The handle of a window cleaning robot is a flat water tank, and its pump must not suck air while the robot hangs, turns or lies down. Design the piece inside that keeps liquid at the outlet.

The tank's floor is 98 x 37 mm with half-round ends. Measured from its middle, four bosses stand at (±10, ±27) mm, 6.4 mm across at the floor and 8 mm high. The outlet is a 1.2 mm hole at (4, -42). At (-4, -42) a like hole brings liquid and air back from the spray heads, and it must stay free. The tank is about 14 mm deep and should lose little of its volume. The liquid is water or glass cleaner. The piece goes in from above before the lid is closed for good. 30,000 a year.

While the robot hangs on a pane or lies on its cloth, some of the floor is wet as long as the tank holds liquid. A sheet that covers the whole floor can carry it from there to the outlet by capillary action, with no moving pick-up.

I use 2 mm felt, die-cut in one stroke. It takes little of the 14 mm depth, and its pores still hold liquid. The outline is 97 x 36 mm, 0.5 mm inside the wall all round, so it drops in without folding. Four 6.2 mm holes grip the bosses lightly and keep it on the floor without glue.

The felt lies straight over the outlet. Over the return it has a 3 mm hole, so returning air bubbles into the tank and isn't trapped underneath, where the outlet 8 mm away would draw it in again.

The bosses stand symmetrically, so with holes for them and the return alone, the felt would also drop in turned round or face down. Three of the four ways cover the return, and one of these bares the outlet, so the pump would suck air from a tank that can't be opened again. I therefore ask the tank's designer for a post on the floor at (10, 15), 3 mm across and as high as the bosses, 8 mm. The felt has a 4 mm hole for it. Laid any other way, the felt rests on the post and stands 8 mm off the floor there, which shows before the lid is closed.

The part in OpenSCAD (millimetres):

```openscad
// Wick. Covers the tank's floor and outlet, so that the pump draws while the robot hangs, turns or lies on its cloth.

$fn = 96;

BOSS_D = 6.2;
HANDLE_W = 41;
HANDLE_L = 102;
HANDLE_SCREWS = [for (x = [-10, 10], y = [-27, 27]) [x, y]];
RETURN_AT = [-4, -42];
KEY_AT = [10, 15];  // 3 mm post on the tank's floor, which lets the felt lie flat only the right way
WICK_T = 2;
WICK_W = HANDLE_W - 5;
WICK_L = HANDLE_L - 5;
WICK_HOLES = concat([for (at = HANDLE_SCREWS) [at, BOSS_D]], [[RETURN_AT, 3], [KEY_AT, 4]]);

module slot(length, width) {
    hull()
        for (y = [-1, 1] * (length - width) / 2)
            translate([0, y]) circle(d = width);
}

linear_extrude(WICK_T)
    difference() {
        slot(WICK_L, WICK_W);
        for (hole = WICK_HOLES)
            translate(hole[0]) circle(d = hole[1]);
    }
```
